Handle by which an adult guides a small robot arm, with the index finger free for a trigger above it.

- Datum: the holder's flat front face (x = 0), at the lower end of its dovetail tongue (z = 0).
- The tongue is 22.2 high and stands 6 out. At its lower end it is 6 wide at the face and 11 at the front. Each flank leans out 6° going up.
- A Ø2.2 hole runs down the tongue at x 2.8. A 2 x 10 tapping screw sits in it, head on a 4 mm floor.
- The flat face ends 3 below the datum.
- The trigger's loop comes down to z 18.8.
- The hand pushes back toward the holder with 50 N at x 37, z -22.
- No rattle, although printed sizes scatter.
- 5,000 a year; no moulds; indoor use.

A rattle-free fit on pieces whose size scatters calls for a wedge, not a close sliding fit. The grip's slot matches the tongue's flanks with no play, has 0.3 mm of room in front, and its floor lies 1 mm below the tongue. The screw must draw the flanks tight before the slot bottoms, and printed widths scatter by about 0.2 mm, or 0.1 mm a flank. With 0.5 mm of draw, which takes up only 0.5 x tan 6° = 0.05 mm a flank, a slot that comes out wide would bottom first, and the grip could rattle. 1 mm takes up 1 x tan 6° = 0.105 mm a flank. A Ø1.6 pilot takes the screw, with 10 - 4 - 1 = 5 mm of it in the grip at nominal size. A slot that comes out 0.1 mm a flank narrow rests 0.1 / tan 6° = 0.95 mm lower, which still leaves 4 mm, or two diameters.

The push turns the grip about the holder's lower edge with 50 x (22 - 3) = 950 N mm. That pulls its top away from the holder, so 15 mm of the dovetail is engaged.

The body is 25 mm wide and about 82 mm tall, with edges rounded to 8 mm for the palm. Its top stays 3.4 mm under the trigger's loop, and 2.4 mm if a wide slot is drawn up the full 1 mm.

It is printed in PLA, standing on its top, so that the slot's flanks are upright walls. The rounded edges leave only about 9 x 17 mm of the top on the bed, so it needs a brim, and support under those edges and the slot's lips. Four perimeters make the shell stout.

CAD program (CadQuery, mm):

```python
"""Grip. The brief's datum (x = 0, z = 0) lies at x = 37.8, z = -30.4 here."""

import math
import cadquery as cq

SLIDE = 0.15  # each side of a sleeve or dovetail
TAP_PILOT = 1.6
PALM_FRONT = 37.8
PALM_NOTCH = 8.2
TONGUE_TOP, TONGUE_BOTTOM, TONGUE_OUT, TONGUE_NECK, TONGUE_WIDE = -PALM_NOTCH, -30.4, 6, 6, 11  # the grip's dovetail at its lower end
TONGUE_TAPER, TONGUE_DRAW = 6, 1  # degrees on each flank, and the room under it into which the screw draws the wedge tight: it takes up 0.1 a flank
GRIP_SCREW_X, TONGUE_FLOOR = PALM_FRONT + 2.8, 4
GRIP_SCREW_L = 10  # it keeps 2 diameters in the grip wherever the printed wedge comes to rest
GRIP_HALF, GRIP_EDGE, GRIP_TOP = 12.5, 8, -15
GRIP_FRONT = [(61, GRIP_TOP), (77, -33), (89.5, -52), (94.5, -71), (93.5, -87)]
GRIP_HEEL, GRIP_BACK = (82, -97), [(67.5, -92), (61, -73), (54, -54), (46.5, -43)]


def block(x0, x1, y0, y1, z0, z1):
    return cq.Workplane("XY", origin=(x0, y0, z0)).box(x1 - x0, y1 - y0, z1 - z0, centered=False)


def both_sides(half):
    """A whole outline from the points of its left half."""
    return [*half, *((x, -y) for x, y in reversed(half))]


def tongue(bottom, beyond=0.0):
    """The dovetail on the leader holder's front, which widens upward; beyond gives its slot room in front, but none on the flanks."""

    def section(z):
        neck = TONGUE_NECK / 2 + (z - TONGUE_BOTTOM) * math.tan(math.radians(TONGUE_TAPER))
        flare = (TONGUE_WIDE - TONGUE_NECK) / 2 * (1 + beyond / TONGUE_OUT)
        return both_sides([(PALM_FRONT - 1.5, neck), (PALM_FRONT, neck), (PALM_FRONT + TONGUE_OUT + beyond, neck + flare)])

    return (
        cq.Workplane("XY", origin=(0, 0, bottom))
        .polyline(section(bottom)).close()
        .workplane(offset=TONGUE_TOP - bottom)
        .polyline(section(TONGUE_TOP)).close()
        .loft()
    )


floor = TONGUE_BOTTOM - TONGUE_DRAW
grip = (
    cq.Workplane("XZ")
    .moveTo(20, -37)
    .lineTo(20, GRIP_TOP)
    .lineTo(*GRIP_FRONT[0])
    .spline([*GRIP_FRONT[1:], GRIP_HEEL, *GRIP_BACK, (PALM_FRONT - 4, -37), (20, -37)], includeCurrent=True)
    .close()
    .extrude(GRIP_HALF, both=True)
    .faces("|Y").edges("not <X").fillet(GRIP_EDGE)
)
# The screw draws the slot up its wedge, whose flanks pull the grip's back against the holder.
grip = grip.cut(block(0, PALM_FRONT, -20, 20, -50, 0)).cut(tongue(floor, 2 * SLIDE))
screw_hole = (
    cq.Workplane("XY", origin=(GRIP_SCREW_X, 0, floor))
    .circle(TAP_PILOT / 2)
    .extrude(-(GRIP_SCREW_L - TONGUE_FLOOR + 0.5))
)

result = grip.cut(screw_hole)
```
